A bench-top sample handler stands on a 10 mm base plate. Along the plate's left side, a trim has to hide the cut edge and close the gap up to the carousel housing, which stands on its own posts.

- Datum: carousel axis, x to the right, y to the rear; heights from the bench.
- Plate: 25 to 35 mm high. Its edge runs through (-125.5,314.4), (-304.5,135.4), (-304.5,-135.4) and (-205.4,-234.5); outer corners are rounded to 5 mm. At the first point it turns straight to the rear, in an inner corner filled to a 5 mm radius.
- Two M3 threads in that edge at y = ±100, 30 mm high.
- Housing skirt above: lower edge at 44.5 mm, outer face 1.5 mm outside the plate's edge. The trim lies flush with it.
- In front of (-205.3,-236.7) the skirt drops to 31 mm; the trim ends before that step.
- Wiped with 70% ethanol, 10 to 40 °C.
- 60 a year, without moulds.

Three straight runs, each at 45° to the next, with 1.5 mm between the plate's edge and the skirt's face, suit a strip of 1.5 mm aluminium 5052-H32, laser cut and bent twice. One strip leaves no joint at the corners.

It is 19 mm wide. It starts level with the plate's underside and ends at 44 mm, 0.5 mm below the skirt, so the housing rests on its posts and not on the trim. The bends have 1.5 mm inside radius and clear the plate's 5 mm corners.

The two 3.4 mm holes lie about 35 mm from the bends, where the strip stays flat. The front end stops about 0.25 mm short of the skirt's step. The rear end reaches the plate's inner corner. An end 5.6 mm short of it, well clear of its fillet, would leave that much of the edge in sight, though the trim has to hide it. Over the last 5 x tan 22.5° = 2.1 mm the fillet rises to 5 - √(5² - 2.1²) = 0.5 mm, so the inside of the trim's end is filed to a slope 0.5 mm deep and 2.1 mm long, or it would stand off the plate.

Two screws leave the sloping runs free. A push inward meets the plate, but the rear run is 254 mm long: 1 N pulling its end outward bends that run by 1 x 254³ / (3 x 70,000 x 5.3) = 15 mm. The 35 mm from the bend to the screw give way too and add 1 x 254² x 35 / (70,000 x 5.3) = 6 mm, 21 mm in all. Of that, 254 x tan 2° = 9 mm only undo the spring of the bends, described below, so the end stands 12 mm off the plate. I accept that on a trim that is only wiped.

The free runs also show any error of the bends. With bends of 45°, a usual 1° would set the rear end 254 x tan 1° = 4.4 mm off the plate, and the trim would not be flush with the skirt. Both bends are therefore made at 47°, so that the runs spring against the plate even where a bend comes out 1° short. The strip between screw and bend gives way a little to that spring: the bends stand up to 35 x tan 2° / 2 = 0.6 mm off the plate, and draw the ends back by up to 0.6 x cos 45° = 0.4 mm. The model shows the trim as it is bent, before it is pressed onto the plate and screwed.

The model, in CadQuery:

```python
"""Left band: x and y from the carousel axis, z from its lower edge, 25 mm above the bench."""

import math
import cadquery as cq

CLEAR = {2: 2.4, 3: 3.4, 4: 4.5, 5: 5.5, 6: 6.6}  # clearance holes, by screw size
FOOT_H = 25
BASE_T = 10
SHEET = 1.5
BAND_TOP = 44
LEFT = -306
FRONT = -236
DIAGONAL = 442
PLINTH_X = -127
BEND = math.radians(47)  # 2 degrees more than the plate's corners turn, so that the sloping runs spring against its edge
RELIEF = (2.1, 0.5)  # length and depth of the slope inside the rear end, for the fillet in the plate's inner corner
BAND_Z = FOOT_H + BASE_T / 2
EDGE_SCREWS = [(y, BAND_Z - FOOT_H) for y in (-100, 100)]

corner_y = DIAGONAL + LEFT
inner_x = LEFT + SHEET
inner_y = corner_y - SHEET * math.tan(BEND / 2)
# Lengths of the sloping runs, outside, from the bend
rear_run = math.sqrt(2) * (PLINTH_X + SHEET - LEFT) - SHEET  # ends at the plate's inner corner
front_run = math.sqrt(2) * (-DIAGONAL - FRONT - LEFT) + SHEET / 2  # ends before the skirt's step


def on_run(side, along, depth=0):
    """A point on the rear (1) or front (-1) run, so far from its bend and so deep from its outside."""
    x = LEFT + along * math.sin(BEND) + depth * math.cos(BEND)
    y = corner_y + along * math.cos(BEND) - depth * math.sin(BEND)
    return x, side * y


# The strip's outline from above, as bent and not yet screwed on, extruded to its width; then the bends are rounded, inside and outside
strip = (
    cq.Workplane("XY")
    .polyline([
        on_run(1, rear_run),
        (LEFT, corner_y),
        (LEFT, -corner_y),
        on_run(-1, front_run),
        on_run(-1, front_run, SHEET),
        (inner_x, -inner_y),
        (inner_x, inner_y),
        on_run(1, rear_run - RELIEF[0], SHEET),
        on_run(1, rear_run, SHEET - RELIEF[1]),
    ])
    .close()
    .extrude(BAND_TOP - FOOT_H)
    .edges("|Z and >>X[1]").fillet(SHEET)
    .edges("|Z and <X").fillet(2 * SHEET)
)

holes = (
    cq.Workplane("YZ", origin=(LEFT, 0, 0))
    .pushPoints(EDGE_SCREWS)
    .circle(CLEAR[3] / 2)
    .extrude(SHEET)
)

result = strip.cut(holes)
```
